Robot fingers are chains of links, pulled closed by a wire and opened by springs. This is the 27 mm link, ten to a robot, 1,000 a year. Datum: upper joint axis along y; palm side −x, lower axis at z −27.

- The link above has cheeks 9 mm apart, clear to 8.6 mm from the axis. Their round ends reach 8 mm past the axis. A bridge joins them, x 4.35 to 8, its underside at z 0; it must stop this link at straight. Offer the next link the same about the lower axis.
- Pins: 2.5 mm thick, free in the link that turns. The lower one is 16 mm long and fixed in this link.
- Travel: 0 to 80 degrees at each joint.
- Spring round the upper axis: 7.3 mm inside, five turns of 0.7 mm wire, 7.5 mm legs, pushing between bridge and link.
- Wire: 0.6 mm, 5.3 mm from each axis on the palm side, up to 63 N, bent over no less than 6 mm radius.
- Fingers are 19.5 mm apart. Indoors, handled by visitors.

Each joint has to hold a pin, a spring, a stop and a wire inside a finger's width. I make the link 17 mm wide, which leaves 2.5 mm between fingers, and 16 mm deep.

The upper end is a blade, 3.5 mm thick, on one side of the gap, with the spring beside it on a 6.6 mm arbor. Behind them a heel meets the bridge above and stops the link at straight. The lower end is a fork with two 4 mm cheeks and its own bridge. The pin's hole is 2.7 mm in the fork, where the pin is glued, and 2.9 mm in the blade. The 16 mm pin reaches (16 − 9) / 2 = 3.5 mm into each cheek, so at 63 N it presses on them with about 63 / (2 × 2.5 × 3.5) = 3.6 MPa. The wire's slot is 1.6 mm wide and flares at both mouths with a 6 mm radius.

Printed upright, the cheeks could split between layers. I print the link in ABS on its side, so that the layers run along the finger.

CAD program (build123d, mm):

```python
"""Short segment."""

import math
from build123d import *

FINGER_W = 17
FINGER_T = 16
SHORT_SEGMENT = 27
PIN_D, KNUCKLE_ROOM, FORK_HALF, HEEL_HALF, BLADE_R, CURL = 2.5, 8.6, 4.5, 4.2, 4, 80
WIRE_D = 0.6
WIRE_ARM = 5.3
WIRE_WAY = 1.6
MOUTH_R = 6
COIL_WIRE = 0.7
COIL_D = 8
ARBOR_D = 6.6
HEEL_X = (COIL_D + COIL_WIRE) / 2


def sin(degrees):
    return math.sin(math.radians(degrees))


def cos(degrees):
    return math.cos(math.radians(degrees))


def tan(degrees):
    return math.tan(math.radians(degrees))


def block(x0, x1, y0, y1, z0, z1):
    return Solid.make_box(abs(x1 - x0), abs(y1 - y0), abs(z1 - z0), Plane(origin=(min(x0, x1), min(y0, y1), min(z0, z1))))


def rod(d, start, along, length):
    return Solid.make_cylinder(d / 2, length, Plane(origin=start, z_dir=along))


def outline(points, plane=Plane.XY):
    """A face through points (x, y), or (x, y, radius) at a rounded corner."""
    with BuildSketch(mode=Mode.PRIVATE) as sketch:
        Polygon(*[p[:2] for p in points], align=None)
        for p in points:
            if len(p) == 3:
                fillet(sketch.vertices().sort_by_distance((*p[:2], 0))[0], p[2])
    face = sketch.sketch.face()
    return plane.location * (face if face.normal_at().Z > 0 else -face)


def prism(points, plane, z0, z1):
    return Solid.extrude(outline(points, plane.offset(z0)), plane.z_dir * (z1 - z0))


def slab(x0, x1, y0, y1, radius, z0, z1, plane=Plane.XY):
    return prism([(x0, y0, radius), (x1, y0, radius), (x1, y1, radius), (x0, y1, radius)], plane, z0, z1)


def reach(a, b, n, angle):
    """Radius of a superellipse with half axes a and b, at an angle from a."""
    return (abs(cos(angle) / a) ** n + abs(sin(angle) / b) ** n) ** (-1 / n)


def ring(plane, x0, x1, y0, y1, n, count=32):
    """A closed section that fills x0 to x1 and y0 to y1; n is 2 for an ellipse, and more for a fuller shape."""
    spots = [(reach(1, 1, n, t), t) for t in (k * 360 / count - 90 for k in range(count))]
    points = [plane.from_local_coords(((x0 + x1 + (x1 - x0) * r * cos(t)) / 2, (y0 + y1 + (y1 - y0) * r * sin(t)) / 2)) for r, t in spots]
    return Wire([Edge.make_spline(points, periodic=True, parameters=list(range(count + 1)))])


FRONT = Plane.XZ  # sketches seen from the front: x across, z up; its normal is -y


def finger_stock(z0, z1):
    return slab(-FINGER_T / 2, FINGER_T / 2, -FINGER_W / 2, FINGER_W / 2, 5.5, z0, z1)


def knuckle_fork():
    """Two round-ended cheeks about a joint at the origin, and between them on the back a bridge that stops the next segment at straight."""
    side = prism([(-FINGER_T / 2, KNUCKLE_ROOM + 1), (-FINGER_T / 2, -FINGER_T / 2, FINGER_T / 2 - 0.1), (FINGER_T / 2, -FINGER_T / 2, FINGER_T / 2 - 0.1), (FINGER_T / 2, KNUCKLE_ROOM + 1)], FRONT, -12, 12)
    room = prism([(-12, KNUCKLE_ROOM), (-12, -12), (12, -12), (12, 0), (HEEL_X, 0), (HEEL_X, KNUCKLE_ROOM)], FRONT, -FORK_HALF, FORK_HALF)
    return ((finger_stock(-10, KNUCKLE_ROOM + 1) & side) - room).solid()


def wire_mouth(depth):
    """The wire's way along z out of a knuckle at the origin; its palm side flares, so that the wire bends over a radius at every curl."""
    wall, flare = -WIRE_ARM - WIRE_D / 2, CURL / 2
    knee = KNUCKLE_ROOM + MOUTH_R * (sin(flare) - tan(flare / 2))
    lip = (wall - 2.5 * sin(flare), knee - 2.5 * cos(flare))
    return prism([lip, (wall, knee, MOUTH_R), (wall, depth), (wall + WIRE_WAY, depth), (wall + WIRE_WAY, lip[1])], FRONT, -WIRE_WAY / 2, WIRE_WAY / 2)


CRIMP_AT = 16
length = SHORT_SEGMENT
tip = False

with BuildPart() as piece:
    add(prism([(-BLADE_R, -KNUCKLE_ROOM - 1), (BLADE_R, -KNUCKLE_ROOM - 1), (BLADE_R, BLADE_R, BLADE_R - 0.1), (-BLADE_R, BLADE_R, BLADE_R - 0.1)], FRONT, COIL_WIRE, HEEL_HALF))
    add([block(0, HEEL_X, -HEEL_HALF, -COIL_WIRE, -KNUCKLE_ROOM, 0), rod(ARBOR_D, (0, -HEEL_HALF, 0), (0, 1, 0), 2 * HEEL_HALF)])
    add(finger_stock(-KNUCKLE_ROOM, 0) & block(HEEL_X, FINGER_T, -HEEL_HALF, HEEL_HALF, -KNUCKLE_ROOM, 0))
    if tip:
        rows = [(KNUCKLE_ROOM, 1, 3), (15, 0.98, 2.8), (20, 0.9, 2.5), (24, 0.72, 2.2), (length - 0.8, 0.46, 2), (length, 0.26, 2)]
        add(Solid.make_loft([ring(Plane.XY.offset(-d), -f * FINGER_T / 2, f * FINGER_T / 2, -f * FINGER_W / 2, f * FINGER_W / 2, n, 16) for d, f, n in rows]))
        add(rod(4, (-10, 0, -CRIMP_AT), (1, 0, 0), 8), mode=Mode.SUBTRACT)  # pocket for the wire's crimp
    else:
        add([finger_stock(KNUCKLE_ROOM - length, -KNUCKLE_ROOM), knuckle_fork().moved(Pos(0, 0, -length))])
        add([rod(PIN_D + 0.2, (0, -10, -length), (0, 1, 0), 20), wire_mouth(length / 2).moved(Pos(0, 0, -length))], mode=Mode.SUBTRACT)
    add(wire_mouth(CRIMP_AT if tip else length / 2).mirror(Plane.XY), mode=Mode.SUBTRACT)
    add(rod(PIN_D + 0.4, (0, -5, 0), (0, 1, 0), 10), mode=Mode.SUBTRACT)

result = piece.part
```
